Two places in a robot's wrist need a short hollow shaft that joins a mitre gear to a belt pulley, while a separate 14 mm shaft turns inside it; that makes 3,000 a year. From the point where the gears' axes cross, the gear's 24 mm bore ends at 36 mm, ball bearings of 25 mm bore lie at 38 to 47 and 65 to 77 mm, a 25 mm lip seal runs between them at 52 to 59 mm, and the pulley's 22 mm bore spans 78 to 95 mm, with 4 mm keyways in gear and pulley. A 14 × 20 × 3 mm seal has to fit in the gear's end to keep grease out of the bore, the pulley must slide on by hand beside its belt, and the load is 14 N m at 3,200 rpm.

Diameters step down from a 28 mm collar, 2 mm wide. The gear rests on one side of it and the first bearing on the other, so a single feature locates both. The gear is pressed on a 24.04 mm seat. The bearings and the lip share one ground 25 mm length. The pulley's seat is 21.97 mm, so the pulley slides on cold and is fixed with retaining compound and its key.

The 15 mm bore clears the inner shaft by 0.5 mm a side, and opens to 20 mm for the first 3 mm to hold the small seal. Under the pulley's keyway 1.5 mm of wall remains. The plain section there carries only about 9 MPa in torsion.

At 3,200 rpm the lip rubs at π × 0.025 × 53 = 4.2 m/s, so its track is hardened. 42CrMo4 takes that well. The shaft is turned from bright tube, 75 mm long, and all seats are ground in one holding.

The part in CadQuery (millimetres):

```python
"""Hollow shaft."""

import cadquery as cq

TIGHT = 0.04
COLD = 0.03  # play of the keyed pulleys that go on beside belts and seals: they slide on cold, with retaining compound
SEAT = 0.011  # a bearing's seat on a shaft: m5 at 12 mm, k5 from 20 mm
KEY = (4, 12)  # DIN 6885 A, width and length, half in the shaft; the tubes' walls take no deeper key
A6_BELT_Y = -78
BORE_SEAL = (14, 20, 3)
HOLLOW_START = 19
HOLLOW_END = 94
CHAMFER = 0.5

reducer_r = (24 + TIGHT) / 2
collar_r = 28 / 2
bearing_r = (25 + SEAT) / 2
pulley_r = (22 - COLD) / 2
seal_r = BORE_SEAL[1] / 2
seal_end = HOLLOW_START + BORE_SEAL[2]
bore_r = 15 / 2

# The half section (r, z), with its projecting corners chamfered
outside = [
    (reducer_r - CHAMFER, HOLLOW_START),
    (reducer_r, HOLLOW_START + CHAMFER),
    (reducer_r, 36),
    (collar_r - CHAMFER, 36),
    (collar_r, 36 + CHAMFER),
    (collar_r, 38 - CHAMFER),
    (collar_r - CHAMFER, 38),
    (bearing_r, 38),
    (bearing_r, -A6_BELT_Y - CHAMFER),
    (bearing_r - CHAMFER, -A6_BELT_Y),
    (pulley_r, -A6_BELT_Y),
    (pulley_r, HOLLOW_END - CHAMFER),
    (pulley_r - CHAMFER, HOLLOW_END),
]
inside = [
    (bore_r + CHAMFER, HOLLOW_END),
    (bore_r, HOLLOW_END - CHAMFER),
    (bore_r, seal_end + CHAMFER),
    (bore_r + CHAMFER, seal_end),
    (seal_r, seal_end),
    (seal_r, HOLLOW_START + CHAMFER),
    (seal_r + CHAMFER, HOLLOW_START),
]


def keyway(d, z, key):
    width, length = key
    return (
        cq.Workplane("YZ", origin=((d - width) / 2, 0, z))
        .slot2D(length, width, 90)
        .extrude(width / 2 + 0.1)
    )


result = (
    cq.Workplane("XZ")
    .polyline(outside + inside)
    .close()
    .revolve(360, (0, 0, 0), (0, 1, 0))
    .cut(keyway(24, 29.5, KEY))
    .cut(keyway(22, 86, KEY))
)
```
